This hub of a four-armed crop-spraying drone (1,000 a year) holds the arms from below, in mist and dust, and must drain. From z=0 at the arm axes, 30 mm tubes lie on the diagonals from radius 63 mm, each pulled down by a clamp, under one deck plate for all four, with four M4 bolts at radii 66 and 96 mm, ±21 mm aside, and clocked by a 4.2 mm hole below at radius 79; each rotor lifts 80 N at radius 545, and 36.5 mm seals surround the tubes beyond radius 102, under a 226 mm round cover. A board rests at z=-5.8 on M3 points (0,0), (±79,0), (0,79), (±17,-58); below, at z=-22, hang battery rails (M3 at x=72.5, y=-49, 7, 49; 4 mm pegs at y=±20; the same turned 180°) and a socket at (0,-89) with a 28 x 10 mm neck and M3 screws at x=±20.5.

The rotor's moment at the clamp decides the inside: 80 N × 464 mm = 37 N m, so the outer bolts, 30 mm from the inner ones, pull up with about 1.3 kN, and the tube's inner end presses down nearly as hard.

Under each tube stand four saddle webs, tied by two walls in line with the bolts that lead the force into the floor. The bolts' bosses are 12.8 mm across at the foot, with hexagon pockets from below, so that nuts press in and pull against solid material.

PA6-GF30, injection moulded, forms bowl, saddles, pegs and board posts in one piece. The skin is 2.5 mm, and ribs, webs and posts stand along the mould's pull with draft. The rim ends 1 mm below the tube axes, so the tubes lie in open half-seats and drop in from above.

The board's posts take heat-set M3 inserts, so its screws go in from above alone. Eight 3 mm holes drain the floor between the arms, but none reaches the four cells that saddle webs, walls and skin close off under each tube, where water would stand some 4 mm deep, up to the tube. So each arm has four more holes, one to a cell, 12 mm aside toward the y axis, clear of the battery rails: 3 mm ones at radii 69, 82 and 95 mm, and a 2 mm one at 100.5 mm, through the sloping skin between the last web and the tube's seal. The rim is notched round for the tube seals.

The part in build123d (millimetres):

```python
"""Centre frame."""

from math import radians, sqrt, tan
from build123d import *

ARM_ANGLES = (45, 135, 225, 315)  # anticlockwise from +x, seen from above; the drone's front is at -y
M3_CLEAR = 3.4
M4_CLEAR = 4.5
DRAFT = 1
BODY_R, FLOOR_R, FLOOR_Z, FRAME_WALL = 113, 100, -22, 2.5
RIM_Z = -1
CLAMP_RS, CLAMP_Y = (66, 96), 21  # four bolts through deck, clamp and frame hold each arm
CLAMP_WEB = 3
CLAMP_R, CLAMP_PITCH = sum(CLAMP_RS) / 2, CLAMP_RS[1] - CLAMP_RS[0]
SADDLE_RS, SHEAR_WALL = (66, 72, 92, 98), 2.4
NUT_BOSS, CLAMP_NUT_Z = 12.8, -5
FLOOR_DRAINS, DRAIN_D = ((45, 0), (80, 28)), 3
ARM_DRAINS, ARM_DRAIN_Y = ((69, DRAIN_D), (82, DRAIN_D), (95, DRAIN_D), (100.5, 2)), 12  # radius and diameter, one for each cell under a tube
ROOT_PEG_R, PEG_D = 79, 4  # a peg clocks each tube
SLEEVE_SEAL_D, SLEEVE_SEAL_RS = 36.5, (102, 115)
POWER_Z = -5.8
POWER_HOLES = ((-17, -58), (17, -58), (79, 0), (0, 79), (-79, 0), (0, 0))
TUBE_D = 30
GUIDE_SCREW_X, GUIDE_SCREW_YS, GUIDE_PEG_Y = 72.5, (-49, 7, 49), 20
SOCKET_Y = -89
SOCKET_SCREW_X = 20.5
SOCKET_NECK = (28, 10)


def turned(*profile):
    """A solid of revolution about Z through (radius, height) points."""
    with BuildPart() as solid:
        with BuildSketch(Plane.XZ):
            Polygon(*profile, align=None)
        revolve(axis=Axis.Z)
    return solid.part


def rod(d, z0, z1, bore=0):
    return turned((bore / 2, z0), (d / 2, z0), (d / 2, z1), (bore / 2, z1))


def boss(d, z0, z1, draft=DRAFT):
    """A drafted round that is d across at z0 and narrows toward z1."""
    return turned((0, z0), (d / 2, z0), (d / 2 - abs(z1 - z0) * tan(radians(draft)), z1), (0, z1))


def pad(length, width, z0, z1, corner=0, draft=DRAFT):
    """A drafted block that has its sizes at z0 and narrows toward z1."""
    with BuildPart() as solid:
        for z, less in ((z0, 0), (z1, abs(z1 - z0) * tan(radians(draft)))):
            with BuildSketch(Plane.XY.offset(z)):
                if corner:
                    RectangleRounded(length - 2 * less, width - 2 * less, corner - less)
                else:
                    Rectangle(length - 2 * less, width - 2 * less)
        loft(ruled=True)
    return solid.part


ALONG_X = Rot(0, 90, 0)
FLIP = Rot(180, 0, 0)
DIAGONALS = [Rot(0, 0, angle) for angle in ARM_ANGLES]
SIDES = [Rot(0, 0, angle) for angle in range(0, 360, 90)]


def frame_form(inset=0):
    """The centre frame's bowl, or the room inside it."""
    return turned((0, FLOOR_Z + inset), (FLOOR_R - 0.4 * inset, FLOOR_Z + inset), (BODY_R - 4 - 0.9 * inset, FLOOR_Z + 8 + 0.55 * inset),
                  (BODY_R - 1.05 * inset, RIM_Z), (0, RIM_Z))


def seal_notch():
    return ALONG_X * rod(SLEEVE_SEAL_D - 1.5, SLEEVE_SEAL_RS[0] - 0.5, BODY_R + 5)


def nut_pocket(depth):
    """A drafted pocket for an M4 nut, which is pushed tight onto its seat at z = 0."""
    with BuildPart() as pocket:
        with BuildSketch():
            RegularPolygon(3.47, 6, major_radius=False)
        extrude(amount=depth, taper=-DRAFT)
    return pocket.part


floor = FLOOR_Z + FRAME_WALL
sunk = floor - 0.5
bolts = [turn * Pos(r, y) for turn in DIAGONALS for r in CLAMP_RS for y in (-CLAMP_Y, CLAMP_Y)]
with BuildPart() as seat:  # an arm's saddles, between two walls that lead its moment into floor and deck
    with Locations(*[(r, 0) for r in SADDLE_RS]):
        add(pad(CLAMP_WEB - 0.4, 2 * CLAMP_Y, sunk, RIM_Z - 1))
    with Locations((CLAMP_R, CLAMP_Y), (CLAMP_R, -CLAMP_Y)):
        add(pad(CLAMP_PITCH, SHEAR_WALL + 0.2, sunk, RIM_Z - 0.5))
        with GridLocations(CLAMP_PITCH, 0, 2, 1):
            add(boss(NUT_BOSS, sunk, RIM_Z))
    add(Rot(0, 0, 90) * frame_form(FRAME_WALL / 2), mode=Mode.INTERSECT)
    add(ALONG_X * rod(TUBE_D, CLAMP_RS[0] - NUT_BOSS, BODY_R), mode=Mode.SUBTRACT)
with BuildPart() as frame:
    add(frame_form())
    add(frame_form(FRAME_WALL), mode=Mode.SUBTRACT)
    with Locations(*DIAGONALS):
        add(seat.part)
        add(Pos(ROOT_PEG_R, 0) * boss(PEG_D, sunk, -TUBE_D / 2 + 1.5))
        add(Pos(CLAMP_RS[0] / 2 + 1, 0) * pad(CLAMP_RS[0] - 2, 1.8, sunk, floor + 4))
        add(seal_notch(), mode=Mode.SUBTRACT)
    with Locations(*SIDES):
        add(Pos((CLAMP_RS[0] + CLAMP_Y) / sqrt(2), 0) * pad(1.8, (CLAMP_RS[0] - CLAMP_Y) * sqrt(2), sunk, floor + 7))
        with Locations(*FLOOR_DRAINS):
            add(rod(DRAIN_D, FLOOR_Z, floor), mode=Mode.SUBTRACT)
    for r, d in ARM_DRAINS:  # on the side toward the y axis, clear of the battery rails
        with Locations(*[turn * Pos(r, side * ARM_DRAIN_Y) for turn, side in zip(DIAGONALS, (1, -1, 1, -1))]):
            add(rod(d, FLOOR_Z, -TUBE_D / 2), mode=Mode.SUBTRACT)  # the outermost goes through the sloping skin
    with Locations(*POWER_HOLES):
        add(boss(8, sunk, POWER_Z))
        add(rod(4, POWER_Z - 4, POWER_Z), mode=Mode.SUBTRACT)  # seat of an M3 heat-set insert
        add(boss(3.6, POWER_Z - 4, floor + 2), mode=Mode.SUBTRACT)
    with Locations(*bolts):
        add(Pos(0, 0, CLAMP_NUT_Z) * FLIP * nut_pocket(-FLOOR_Z), mode=Mode.SUBTRACT)
        add(boss(M4_CLEAR, CLAMP_NUT_Z, RIM_Z, -DRAFT), mode=Mode.SUBTRACT)
    with Locations(*[(side * GUIDE_SCREW_X, side * y) for side in (1, -1) for y in GUIDE_SCREW_YS], (SOCKET_SCREW_X, SOCKET_Y), (-SOCKET_SCREW_X, SOCKET_Y)):
        add(rod(M3_CLEAR, FLOOR_Z, floor), mode=Mode.SUBTRACT)
    with GridLocations(2 * GUIDE_SCREW_X, 2 * GUIDE_PEG_Y, 2, 2):
        add(rod(PEG_D + 0.1, FLOOR_Z, floor), mode=Mode.SUBTRACT)
    add(Pos(0, SOCKET_Y) * pad(SOCKET_NECK[0] + 0.3, SOCKET_NECK[1] + 0.3, floor, FLOOR_Z, 2), mode=Mode.SUBTRACT)

result = frame.part
```
